Each axis of a robot is zeroed with a probe that feels, through a sprung pin, for a notch in a part that turns past it; this part guides the pin, holds its spring, and takes either the probe or a closing plug, both with an M10×1 thread 8 mm long. It stands in a reamed 10 mm hole through a holder 6 or 16 mm thick, whose top face is the datum: the pin is 3.9 mm thick with a 6.3 mm head, its tip waits 22 mm below the datum (46 mm on one axis), and the spring, 6 mm outside and 15 long as fitted, lifts the head against the plug, 5 mm above the datum. It sees oil mist but hardly any load, and 6,000 are needed a year.

Everything here is round and on one axis, so it is turned from 16 mm C45 bar, then drilled and tapped standing in a collet, and zinc plated.

The shank is 9.96 mm, which slides into the reamed hole with 0.04 mm for retaining compound. At 18 mm it passes right through the thicker holder. A 15 mm head rests on the holder and sets the height; it leaves 2.5 mm round the M10×1 thread. The head is 13 mm high, so that a plug 8 mm long ends 5 mm above the datum, where the pin's head has to stop.

Inside, a 6.5 mm bore goes down to 14 mm below the datum. That gives the spring its 15 mm under the pin's head and clears the head itself. The last 4 mm of the shank have a 4 mm hole, which guides the pin with 0.1 mm of play.

The part in build123d (millimetres):

```python
"""Gauge cartridge."""

import math
from collections import namedtuple
from build123d import *

CENTRE = (0, 0)
LEAD = 0.5
SLIP = 0.04
PITCH = {3: 0.5, 4: 0.7, 5: 0.8, 6: 1, 8: 1.25, 10: 1.5, 12: 1.75, 16: 2, 20: 2.5}
TIP = math.tan(math.radians(20))
JIG_TIP = 0.3
WAYS = {"+X": (1, 0, 0), "-X": (-1, 0, 0), "+Y": (0, 1, 0), "-Y": (0, -1, 0), "+Z": (0, 0, 1), "-Z": (0, 0, -1)}
Flat = namedtuple("Flat", "way at size top floor turn", defaults=(0,))
Holes = namedtuple("Holes", "way points d top depth kind through sink pitch", defaults=("drill", True, None, None))
BackFace = namedtuple("BackFace", "way at d rim top floor")
Round = namedtuple("Round", "way at d top floor angles", defaults=((0, 360),))  # an outside diameter, or an arc of one
FLAT_R, ROUND_ROOM = 6, 20.2  # corners of a milled flat; the cutter's way beside a milled round


def point(way, at, level):
    return Vector({"X": (level, *at), "Y": (at[0], level, at[1]), "Z": (*at, level)}[way[-1]])


def spot(way, at=CENTRE, level=0, turn=0):
    """A place whose z points along way."""
    return Location(Plane(point(way, at, level), WAYS["+Y" if way[1] == "X" else "+X"], WAYS[way])) * Rot(0, 0, turn)


def polar(r, angle, at=CENTRE):
    return at[0] + r * math.cos(math.radians(angle)), at[1] + r * math.sin(math.radians(angle))


def corners(a, b, at=CENTRE):
    return [(at[0] + i * a, at[1] + k * b) for i, k in ((1, -1), (1, 1), (-1, 1), (-1, -1))]


def oblong(a, b, r, at=CENTRE):
    return [(*p, r) for p in corners(a / 2 - r, b / 2 - r, at)]


def tapped(way, points, d, top, depth, through=False, pitch=None):
    return Holes(way, points, d, top, depth, "tap", through, None, pitch or PITCH[d])


def drill_of(holes):
    """The drill's diameter, and how deep its full diameter goes."""
    if holes.kind == "tap":
        return round(holes.d - holes.pitch + 0.001, 1), holes.depth + (0.5 if holes.through else 2 * holes.pitch)
    if holes.kind in ("ream", "jig ream"):
        return round(holes.d - 0.2, 1), holes.depth + (holes.kind == "ream")
    return holes.d, holes.depth + 0.5 * holes.through


def revolved(profile, axis="Z", at=CENTRE, rounds=()):
    """A body of revolution from (diameter, level) corners; rounds: (corner's number, radius)."""
    spots = [point(axis, (at[0] + d / 2, at[1]), level) for d, level in profile]
    face = Face(Wire.make_polygon(spots))
    for k, r in rounds:
        face = face.fillet_2d(r, [face.vertices().sort_by_distance(spots[k])[0]])
    return Solid.revolve(face, 360, Axis(point(axis, at, 0), WAYS["+" + axis[-1]]))


def rod(d, start, end, axis="Z", at=CENTRE, bore=0):
    return revolved([(bore, start), (d, start), (d, end), (bore, end)], axis, at)


def stepped(outside, inside=(), lead=LEAD):
    """A turned profile from level, diameter, level, ... of its outside and its bore, with a chamfer on each outer corner."""
    def run(steps):
        return [(steps[k], steps[k + side]) for k in range(1, len(steps), 2) for side in (-1, 1)]

    loop, profile = [Vector(d / 2, z) for d, z in run(outside) + run(inside or (outside[0], 0, outside[-1]))[::-1]], []
    for before, here, after in zip(loop[-1:] + loop, loop, loop[1:] + loop[:1]):
        come, go = here - before, after - here
        broken = lead and here.X and come.cross(go).Z > 0 and min(come.length, go.length) > 1.9 * lead
        profile += [here - come.normalized() * lead, here + go.normalized() * lead] if broken else [here]
    return [(round(2 * p.X, 4), round(p.Y, 4)) for p in profile]


def hull(circles, axis="Z", level=0, less=0):
    """The outline round circles (a, b, radius), listed anticlockwise."""
    rings = [(a, b, r - less) for a, b, r in circles]
    pairs = list(zip(rings, rings[1:] + rings[:1]))
    leave = [math.degrees(math.atan2(q[1] - p[1], q[0] - p[0]) - math.acos((p[2] - q[2]) / math.dist(p[:2], q[:2]))) for p, q in pairs]

    def on(ring, angle):
        return point(axis, polar(ring[2], angle, ring[:2]), level)

    edges = []
    for k, (ring, following) in enumerate(pairs):
        middle = leave[k - 1] + (leave[k] - leave[k - 1]) % 360 / 2
        edges.append(Edge.make_three_point_arc(on(ring, leave[k - 1]), on(ring, middle), on(ring, leave[k])))
        edges.append(Edge.make_line(on(ring, leave[k]), on(following, leave[k])))
    return Wire(edges)


def plate(circles, start, end, axis="Z"):
    return Solid.extrude(Face(hull(circles, axis, start)), point(axis, CENTRE, end - start))


def removed(cut):
    """What a machined feature takes away."""
    if isinstance(cut, Holes):
        drill, deep = drill_of(cut)
        wide = cut.depth + 0.5 * cut.through
        profile = [(cut.sink[0], 2), (cut.sink[0], -cut.sink[1]), (cut.d, -cut.sink[1])] if cut.sink else [(cut.d, 2)]
        profile += [(cut.d, -wide), (drill, -wide), (drill, -deep), (0, -deep - (JIG_TIP if cut.kind in ("notch", "jig ream", "jig drill") else TIP) * drill)]
        hole = revolved([(0, 2), *dict.fromkeys(profile)])
        return [spot(cut.way, p, cut.top) * hole for p in cut.points]
    deep = abs(cut.top - cut.floor)
    if isinstance(cut, Flat):
        return [spot(cut.way, cut.at, cut.floor, cut.turn) * plate(oblong(*cut.size, FLAT_R), 0, deep + 1)]
    if isinstance(cut, BackFace):
        return [rod(cut.rim + 10, cut.top, cut.floor, cut.way, cut.at, cut.d)]
    if isinstance(cut, Round):
        way = Face(Wire.make_polygon([(cut.d / 2 + r, 0, z) for r, z in ((0, 0), (ROUND_ROOM, 0), (ROUND_ROOM, deep + 1), (0, deep + 1))]))
        return [spot(cut.way, cut.at, cut.floor, min(cut.angles)) * Solid.revolve(way, max(cut.angles) - min(cut.angles), Axis.Z)]
    mouth = [(cut.d + 2 * LEAD, deep + 1), (cut.d + 2 * LEAD, deep), (cut.d, deep - LEAD)] if cut.fit else [(cut.d, deep + 1)]
    return [spot(cut.way, cut.at, cut.floor) * revolved([(0, deep + 1), *mouth, (cut.d, 0), (0, 0)])]


def machine(cuts):
    for cut in cuts:
        add(removed(cut), mode=Mode.SUBTRACT, clean=False)


GAUGE_D = 10
GAUGE_SHANK = 18
GAUGE_HEAD = 13
GAUGE_CARTRIDGE = stepped((-GAUGE_SHANK, GAUGE_D - SLIP, 0, 15, GAUGE_HEAD))
GAUGE_CARTRIDGE_CUTS = [tapped("+Z", [CENTRE], 10, GAUGE_HEAD, 9.5, pitch=1), Holes("+Z", [CENTRE], 4, GAUGE_HEAD, GAUGE_HEAD + GAUGE_SHANK, sink=(6.5, 27))]

with BuildPart() as cartridge:
    add(revolved(GAUGE_CARTRIDGE))
    machine(GAUGE_CARTRIDGE_CUTS)

result = cartridge.part
```
